On a model catamaran this part guides the sliding tube that links the rudders, and holds the servo that drives it.

Zero is on the platform's top, under the tube; x to port, y aft, z up, in mm.

- Tube: 7.94 diameter, along x at z 22.6, laid in from above.
- A rack on the tube is 12 wide and starts at z 24.6. It's centred at x 14 with the rudders straight. Its end lugs, 61.2 either side, reach forward to y -11 between z 24.6 and 28.1. They must be stopped after 56.7 of travel.
- Servo: case 12 x 23, long side upright, put in from aft. Shaft at x 14, z 38.6, with 5.5 of case above it. Tabs bear at y 16; their two M2 holes lie at z 18.6 and 46.6.
- Gear on the servo's shaft, over the rack: 19 across its teeth, from y 8 forward to y -38. It must turn clear of this part.
- Platform: M3 screws come up at x ±12, y 9.
- Drive force up to 36 N. Wet; the servo must be replaceable. One a year.

Tube and servo shaft must keep their distance or the gears bind, so both sit in one piece. Tough resin prints the small nut slots and a smooth channel, which suits a single block like this.

The base is 40 x 31 mm and ends at the tube's axis. The channel is thus a half round, 8.19 mm across, and the tube drops in. The gear pushes it down into place. Under the tube the block is hollow, with 2 mm walls on three sides and about 3 mm left below the channel; behind, it stays solid for the nuts.

Behind the channel an upright, 7.5 mm thick, has a window of 12.4 x 23.4 mm for the servo. Threads in resin would strip when the servo is changed, so all four screws turn in steel nuts held in slots. The M3 nuts slide in from aft, the M2 nuts from the window.

The stop is a post 9 mm wide beside the rack. Half its width, taken from 61.2 mm, gives the 56.7 mm of travel.

The part in build123d (millimetres):

```python
"""Guide block. The origin lies on the platform, under the middle of the tie bar."""

from build123d import *

SIDES = (-1, 1)
SHEER = 317
DECK_T = 0.8
DECK = SHEER + DECK_T
PAD = (80, 50, 12)
SKIN_T = 0.8
CORE_T = 8
PLATFORM_Z = DECK + PAD[2]
PLATFORM_TOP = PLATFORM_Z + CORE_T + 2 * SKIN_T
BAR_Y = 870
BAR_Z = 362
BAR_D = 7.938
PINION_X = 14
PINION_Z = 378
PINION_Y = 878
RACK_W = 12
GUIDE, GUIDE_SCREWS, GUIDE_SCREW_Y = (40, 31), (-12, 12), BAR_Y + 9
GUIDE_UPRIGHT = (22, 7.5)
STOP_POST = (9, 6.5)
STOP_TOP = 5.5
GUIDE_NUT_Z, MICRO_NUT_Y = 2.5, 3  # the resin that the nuts bear on
MICRO, MICRO_SHAFT, MICRO_TAB, MICRO_HOLES = (12, 23, 24), 5.5, (32, 5, 2), 28  # micro servo
MICRO_Y = PINION_Y + 3
MICRO_SCREWS = [MICRO[1] / 2 - MICRO_SHAFT + s * MICRO_HOLES / 2 for s in SIDES]
M2_CLEAR = 2.2
M3_CLEAR = 3.2
M2_POCKET, M3_POCKET = (4.1, 1.8), (5.7, 2.7)  # for ISO 4032 nuts: across flats, height
X, Y, Z = Vector(1, 0, 0), Vector(0, 1, 0), Vector(0, 0, 1)
CUT = Mode.SUBTRACT


def slab(x0, x1, y0, y1, z0, z1, mode=Mode.ADD):
    with Locations((x0, y0, z0)):
        Box(x1 - x0, y1 - y0, z1 - z0, align=Align.MIN, mode=mode)


def boss(d, start, way, length, mode=Mode.ADD):
    with Locations(Plane(start, z_dir=way)):
        Cylinder(d / 2, length, align=(Align.CENTER, Align.CENTER, Align.MIN), mode=mode)


def bore(d, start, way, length):
    boss(d, start, way, length, CUT)


axis, back = BAR_Z - PLATFORM_TOP, MICRO_Y + MICRO_TAB[1] - BAR_Y
shaft = PINION_Z - PLATFORM_TOP
with BuildPart() as guide:
    slab(-GUIDE[0] / 2, GUIDE[0] / 2, back - GUIDE[1], back, 0, axis)
    fillet(guide.edges().filter_by(Axis.Z).group_by(Axis.Y)[0], 2)
    slab(PINION_X - GUIDE_UPRIGHT[0] / 2, PINION_X + GUIDE_UPRIGHT[0] / 2, back - GUIDE_UPRIGHT[1], back, axis - 8, shaft - MICRO_SCREWS[0] + 4)
    slab(PINION_X - MICRO[0] / 2 - 0.2, PINION_X + MICRO[0] / 2 + 0.2, back - GUIDE_UPRIGHT[1], back, shaft + MICRO_SHAFT - MICRO[1] - 0.2, shaft + MICRO_SHAFT + 0.2, CUT)
    bore(BAR_D + 0.25, (-GUIDE[0], 0, axis), X, 2 * GUIDE[0])
    slab(-GUIDE[0] / 2 + 2, GUIDE[0] / 2 - 2, back - GUIDE[1] + 2, 3.5, 0, axis - 7, CUT)
    slab(PINION_X - STOP_POST[0] / 2, PINION_X + STOP_POST[0] / 2, -RACK_W / 2 - 0.5 - STOP_POST[1], -RACK_W / 2 - 0.5, axis, axis + STOP_TOP)
    for x in GUIDE_SCREWS:  # these nuts slide in from aft
        bore(M3_CLEAR, (x, GUIDE_SCREW_Y - BAR_Y, 0), Z, 8)
        slab(x - M3_POCKET[0] / 2, x + M3_POCKET[0] / 2, GUIDE_SCREW_Y - BAR_Y - 3.3, back, GUIDE_NUT_Z, GUIDE_NUT_Z + M3_POCKET[1], CUT)
    for drop in MICRO_SCREWS:  # and these from the servo's window
        bore(M2_CLEAR, (PINION_X, back, shaft - drop), -Y, GUIDE_UPRIGHT[1])
    slab(PINION_X - M2_POCKET[0] / 2, PINION_X + M2_POCKET[0] / 2, back - MICRO_NUT_Y - M2_POCKET[1], back - MICRO_NUT_Y, shaft - MICRO_SCREWS[1] - 2.4, shaft - MICRO_SCREWS[0] + 2.4, CUT)

result = guide.part
```
